In a dispensing robot, a sliding strip carries a shield over the plate, and a small roller in a fixed groove must hold that strip still from front to back while the table moves beneath it. This part joins the two: the strip's vertical face lies 44 mm left of the roller's axis, ends 7 behind it, and has two 3.4 mm holes 7.4 apart, centred on the axis's line and 6 above the groove's top edge. The roller, a 623 bearing (3 x 10 x 4), hangs with its top 2 below that edge on a 4 mm spacer and an M3 screw from underneath; the table's edge comes to 10 in front of the axis, a column stands 8 behind it, the pull is 25 N at most if the shield jams, and 30 are made a year.

Space decides the width: 10 mm in front of the axis and 8 behind. A bar 14 wide, with a round end of 7 mm radius about the axis, leaves 3 and 1 mm.

The spacer puts the bar's underside 2 mm above the groove. It is 8 thick, so the strip's two holes meet its end at mid height, and two M3 threads 8.5 deep take the screws. At the round end an M3 thread goes right through for the roller's screw.

The 25 N pull acts 44 mm from the strip. It bends the bar with 25 × 44 / 261 = 4 MPa, and pulls on one root screw with about 1100 / 7.4 = 150 N, which an M3 holds easily.

The bar is milled lying from 6061-T6. The two holes in its end follow in a jig.

The model, in build123d:

```python
"""Roller arm. Reaches behind the table to the groove. Origin on the roller's axis, in the bar's underside, 2 above the groove's top edge."""

from build123d import *

UP = (0, 0, 1)
LEFT = (-1, 0, 0)
PITCH = {2.5: 0.45, 3: 0.5, 4: 0.7, 5: 0.8, 6: 1}
TABLE_X = (-130, 18)
GLIDER_H = 6
SLIDER_X = TABLE_X[0] - GLIDER_H
ROLLER_AT = (-92, 238)
ROLLER_ARM_W = 14
ROLLER_ARM_T = 8
ROLLER_ARM_SCREWS = (-3.7, 3.7)


def at(point, way=UP):
    """A place whose z axis points along way."""
    return Location(Plane(origin=point, z_dir=way))


def disc(d, z0, z1, mode=Mode.ADD):
    with Locations((0, 0, (z0 + z1) / 2)):
        Cylinder(d / 2, abs(z1 - z0), mode=mode)


def note(part, points, way, **sizes):
    """Keeps the piece's hole table, and its shape before the first hole, for the machine programs."""
    if not hasattr(part, "holes"):
        part.blank, part.holes = part.part, []
    part.holes += [dict(at=tuple(point), way=way, **sizes) for point in points]
    return Locations(*[at(point, way) for point in points])


def pilot(d, depth):
    """A drilled hole with its 118 degree point."""
    disc(d, -depth, 0, Mode.SUBTRACT)
    with Locations((0, 0, -depth)):
        Cone(0, d / 2, 0.3 * d, align=(Align.CENTER, Align.CENTER, Align.MAX), mode=Mode.SUBTRACT)


def tap(part, points, way, size, depth, through=False):
    """Metric coarse threads; a blind one is drilled two pitches deeper."""
    with note(part, points, way, kind="tap", d=size, depth=depth, through=through):
        disc(size, -depth, 0, Mode.SUBTRACT)
        if not through:
            pilot(size - PITCH[size], depth + 2 * PITCH[size])


def done(part):
    """The finished solid, with its hole table."""
    solid = part.part
    solid.blank, solid.holes = getattr(part, "blank", solid), getattr(part, "holes", [])
    return solid


root = SLIDER_X - ROLLER_AT[0]
with BuildPart() as part:
    with BuildSketch():
        Circle(ROLLER_ARM_W / 2)
        Rectangle(-root, ROLLER_ARM_W, align=(Align.MAX, Align.CENTER))
    extrude(amount=ROLLER_ARM_T)
    tap(part, [(0, 0, ROLLER_ARM_T)], UP, 3, ROLLER_ARM_T, through=True)
    tap(part, [(root, y, ROLLER_ARM_T / 2) for y in ROLLER_ARM_SCREWS], LEFT, 3, 8.5)

result = done(part)
```
